In a time recorder, a collar on the main shaft moves back when a worker pushes the knob. This rocker turns that motion into the push that tips the printing head, and it carries the pawl that trips the bell. Places count from its pivot axis, in mm.

- Pivot: 7 mm shoulder screw, 10 long, shared with a 1.6 washer.
- Collar: brass; its flat rear face stands 5 ahead at rest and moves 5.9 back with about 60 N. Its rim is 41 below the axis; the top of the shaft is 57 below.
- Printing head: the tip of an M4 screw, 12 ahead and 13.5 above, to be pushed about 1.5 forward against 210 N.
- Bell pawl: hangs on an M3 shoulder screw 45 behind and 31 above; its 3 mm stop pin is 40.3 behind and 21 above.
- Life: 1.6 million strokes, little oil. 300 a year.

Two rubbing contacts and 1.6 million strokes settle the material: 450 HB wear plate, 8 mm thick, laser-cut and blackened. Before blackening, the rubbing faces of toe and nose are ground smooth and square, since the ridges of a laser cut would score the brass collar. No hardening is needed afterwards.

- The toe is a 5 mm radius centred 49 below the pivot, midway between the collar's rim and the shaft. It touches the collar at rest and ends 3 mm above the shaft.
- The nose is a 4 mm radius whose front lies at the screw's tip. The levers of 13.5 and 49 turn 5.9 mm into about 1.6.
- The leg is 12 mm wide below the boss. 60 N × 39 mm on a section modulus of 192 mm³ gives 12 MPa, so wear governs, not strength.
- An arm reaches back to the pawl's screw and stop pin.

The pivot bore is reamed to 7.05 and the stop pin's hole to 2.97 for a press fit. The pawl's hole is tapped M3. A jig holds all three in place.

The part in CadQuery (millimetres):

```python
"""Rocker."""

import cadquery as cq

RUN = 0.05
TIGHT = 0.03
PIVOT_D = 7
TOE = 49
NOSE = 13.5
TRIP_PIVOT = (45, 31)
TRIP_STOP = (40.3, 21)
THICKNESS = 8


def outline(*points):
    """A polygonal plate."""
    return cq.Workplane("XY").polyline(points).close().extrude(THICKNESS)


p = (
    outline((-6, 0), (-6, -30), (-1, 6 - TOE), (5, -TOE), (6, -30), (6, 0))
    .union(outline((4, -5), (TRIP_STOP[0] + 3, TRIP_STOP[1] - 5), (TRIP_PIVOT[0] + 5, TRIP_PIVOT[1] - 2), (TRIP_PIVOT[0] - 3, TRIP_PIVOT[1] + 4), (0, 8)))
    .union(outline((-8, 4), (0, 8), (-5, NOSE + 2), (-9, NOSE)))
)
for centre, r in (((0, 0), 10), ((-8, NOSE), 4), ((0, -TOE), 5), (TRIP_PIVOT, 6)):
    p = p.union(cq.Workplane("XY").moveTo(*centre).circle(r).extrude(THICKNESS))

for centre, d in (((0, 0), PIVOT_D + RUN), (TRIP_PIVOT, 3), (TRIP_STOP, 3 - TIGHT)):
    p = p.cut(cq.Workplane("XY").moveTo(*centre).circle(d / 2).extrude(THICKNESS))

result = p
```
